The drum is the turning body of a radar head, at 2 turns a second and up to 1 N m. Heights are from its underside, distances from the spin axis, radar toward -y; in mm.

- Spindle: 54 flange, 33.5 spigot 4 high, four M4 threads on a 44 circle, the first at 45 degrees.
- Radar plate: upright, 47 out, M4 screws 90 x 72 apart, centred at height 61.
- A still 24 mast carries a slip ring, 56 across, at heights 43 to 97. Its set screw faces -y at height 47. An M3 screw at (0, -37), seated at 94, must turn its housing.
- Converter: M3 screws at (±27.5, 46).
- Balance weights: a 52 x 16 stack, 36 high, at y = 71 and near height 65; M4 screws 36 apart.
- Cables leave on both sides toward the radar, one with an Ethernet plug, 11.7 x 8.
- A lid closes it; a still clamp begins at height 119.
- Room: radius 111. Five a year.

One piece has to hold the radar, converter and weights in place and turn the slip ring's housing, so I print it in PETG, standing on its floor. Five a year would not pay for a mould.

The outside is a 176 mm circle with one flat, 47 mm from the axis, where the radar plate sits. The weights' outer corners reach 83 mm, just inside the 2.4 mm wall. The floor is 5 mm thick and centres on the spigot.

Behind the flat, two uprights take the radar's M4 inserts. A 10 mm rib carries the screw that turns the slip ring, and a hole through the flat lets a key reach the ring's set screw. A plinth 50 mm high lifts the weights so that their middle is at 68 mm, close to the radar's height.

Two slots, 26 x 13 mm, pass the cables with their plugs, and a small saddle beside each takes a tie. Four bosses hold the lid's inserts. Walls end at 111 mm, which leaves 8 mm for the lid and its removal.

The part in FreeCAD (millimetres):

```python
"""Drum."""

import math
import FreeCAD as App
import Part
from FreeCAD import Vector

SIDES = (-1, 1)
CLEAR = {4: 4.5, 5: 5.5}  # ISO 273 clearance holes
INSERT_HOLE, INSERT_ROOM = {3: 4, 4: 5}, 8  # for heat-set inserts, and the depth of blind ones
LEAD = 0.5  # lead-in chamfer on seats and spigots
PLAY = 0.3  # at each side of the spindle's spigot


def grid(x, y, centre=(0, 0)):
    """The corners of a rectangle x by y."""
    return [(centre[0] + i * x / 2, centre[1] + j * y / 2) for j in SIDES for i in SIDES]


def ring(d, count, start=0):
    """Even places on a circle of diameter d."""
    return [(d / 2 * math.cos(a), d / 2 * math.sin(a)) for a in (math.radians(start + 360 * k / count) for k in range(count))]


TIE_W = 3.6
CONVERTER_EARS = 55
DRUM_Z = 738
SPINDLE_COLLAR = 33.5
SPINDLE_SCREWS = ring(44, 4, 45)
DRUM_D, DRUM_H, DRUM_FLAT, LID_T = 176, 114, 47, 3
DRUM_WALL = 2.4
DRUM_FLOOR = 5
LID_LIP = 2
LID_BOSS, LID_SCREWS = 10, [(-70, -41), (70, -41), (-52, 63), (52, 63)]
DRUM_SLOT_ANGLE, DRUM_SLOT_L, DRUM_SLOT_H, DRUM_SLOT_Z = 14, 26, 13, 12  # they pass an RJ45
RING_H = 44
RING_Z = 51
RING_COLLAR_H = 8
RING_TAB = 37
RING_RIB = 10
FORK_FLOAT = 0.9
RIB_H = RING_Z + RING_H - FORK_FLOAT
ROTOR_CONVERTER_Y = 46
WEIGHT = (52, 16, 12)
WEIGHT_Y = 71
WEIGHT_Z = 50
WEIGHT_SCREW = 18
SADDLE, SADDLE_R, SADDLE_WAY = (10, 4, 5), 76, 1.5  # for the ties of the rotor's cables
ROTOR_CONVERTER_SCREWS = [(s * CONVERTER_EARS / 2, ROTOR_CONVERTER_Y) for s in SIDES]
WEIGHT_SCREWS = [(s * WEIGHT_SCREW, WEIGHT_Y) for s in SIDES]
DRUM_SLOTS = (-DRUM_SLOT_ANGLE, 180 + DRUM_SLOT_ANGLE)
RADAR_Z = 803
CARRIER_V = -4
CARRIER_SCREWS, CARRIER_BOSS, CARRIER_BOSS_H = grid(90, 72, (0, CARRIER_V)), 11, 7

ORIGIN, Y, Z = Vector(0, 0, 0), Vector(0, 1, 0), Vector(0, 0, 1)


def drum_plan(inset):
    """The drum's outline: a circle with one flat, toward -y."""
    radius, flat, corner = DRUM_D / 2 - inset, inset - DRUM_FLAT, 6 - inset
    y = flat + corner
    x = math.sqrt((radius - corner) ** 2 - y ** 2)
    end = math.atan2(y, x)
    middle = (end - math.pi / 2) / 2
    right = [
        Vector(x, flat, 0),
        Vector(x + corner * math.cos(middle), y + corner * math.sin(middle), 0),
        Vector(radius * math.cos(end), radius * math.sin(end), 0),
    ]
    left = [Vector(-p.x, p.y, 0) for p in right]
    return Part.Face(Part.Wire([
        Part.LineSegment(left[0], right[0]).toShape(),
        Part.Arc(*right).toShape(),
        Part.Arc(right[2], Vector(0, radius, 0), left[2]).toShape(),
        Part.Arc(left[2], left[1], left[0]).toShape(),
    ]))


high = DRUM_H - LID_T
drum = drum_plan(0).extrude(Vector(0, 0, high))
inside = drum_plan(DRUM_WALL).extrude(Vector(0, 0, high))
inside.translate(Vector(0, 0, DRUM_FLOOR))
drum = drum.cut(inside)

added = []
holes = []
for x, y in LID_SCREWS:
    added.append(Part.makeCylinder(LID_BOSS / 2, high, Vector(x, y, 0)))
    holes.append(Part.makeCylinder(INSERT_HOLE[3] / 2, INSERT_ROOM, Vector(x, y, high - INSERT_ROOM)))

# rib that turns the slip ring's housing
added.append(Part.makeBox(RING_RIB, DRUM_FLAT - 1 - RING_TAB + RING_RIB / 2, RIB_H, Vector(-RING_RIB / 2, 1 - DRUM_FLAT, 0)))
holes.append(Part.makeCylinder(INSERT_HOLE[3] / 2, INSERT_ROOM, Vector(0, -RING_TAB, RIB_H - INSERT_ROOM)))
# way for the key to the slip ring's set screw
holes.append(Part.makeCylinder(CLEAR[5] / 2, DRUM_FLAT, Vector(0, -DRUM_FLAT, RING_Z - RING_COLLAR_H / 2), Y))

for x in {x for x, _ in CARRIER_SCREWS}:
    added.append(Part.makeBox(CARRIER_BOSS, CARRIER_BOSS_H - 1, high - 2 * LID_LIP, Vector(x - CARRIER_BOSS / 2, 1 - DRUM_FLAT, 0)))
for u, v in CARRIER_SCREWS:
    holes.append(Part.makeCylinder(INSERT_HOLE[4] / 2, CARRIER_BOSS_H, Vector(u, -DRUM_FLAT, RADAR_Z - DRUM_Z + v), Y))

# plinth of the trim weights
added.append(Part.makeBox(WEIGHT[0], WEIGHT[1], WEIGHT_Z, Vector(-WEIGHT[0] / 2, WEIGHT_Y - WEIGHT[1] / 2, 0)))
for x, y in WEIGHT_SCREWS:
    holes.append(Part.makeCylinder(INSERT_HOLE[4] / 2, INSERT_ROOM + 3, Vector(x, y, WEIGHT_Z - INSERT_ROOM - 3)))

saddle = Part.makeBox(*SADDLE, Vector(SADDLE_R - SADDLE[0] / 2, -SADDLE[1] / 2, DRUM_FLOOR))
saddle = saddle.cut(Part.makeBox(TIE_W + 1, SADDLE[1], SADDLE_WAY, Vector(SADDLE_R - (TIE_W + 1) / 2, -SADDLE[1] / 2, DRUM_FLOOR)))

r = DRUM_SLOT_H / 2
half = DRUM_SLOT_L / 2 - r


def slot_point(y, z):
    """A point of the slot's outline, from the slot's centre."""
    return Vector(DRUM_D / 2, y, DRUM_SLOT_Z + z)


slot = Part.Face(Part.Wire([
    Part.LineSegment(slot_point(-half, -r), slot_point(half, -r)).toShape(),
    Part.Arc(slot_point(half, -r), slot_point(half + r, 0), slot_point(half, r)).toShape(),
    Part.LineSegment(slot_point(half, r), slot_point(-half, r)).toShape(),
    Part.Arc(slot_point(-half, r), slot_point(-half - r, 0), slot_point(-half, -r)).toShape(),
])).extrude(Vector(-2 * DRUM_WALL, 0, 0))

for turn in DRUM_SLOTS:
    added.append(saddle.rotated(ORIGIN, Z, turn))
    holes.append(slot.rotated(ORIGIN, Z, turn))

spigot = SPINDLE_COLLAR / 2 + PLAY
holes.append(Part.makeCylinder(spigot, DRUM_FLOOR).fuse(Part.makeCone(spigot + LEAD, spigot, LEAD)))
for places, d in ((SPINDLE_SCREWS, CLEAR[4]), (ROTOR_CONVERTER_SCREWS, INSERT_HOLE[3])):
    for x, y in places:
        holes.append(Part.makeCylinder(d / 2, DRUM_FLOOR, Vector(x, y, 0)))

drum = drum.multiFuse(added).removeSplitter()
drum = drum.cut(holes).removeSplitter()

result = drum
Part.show(result)
```
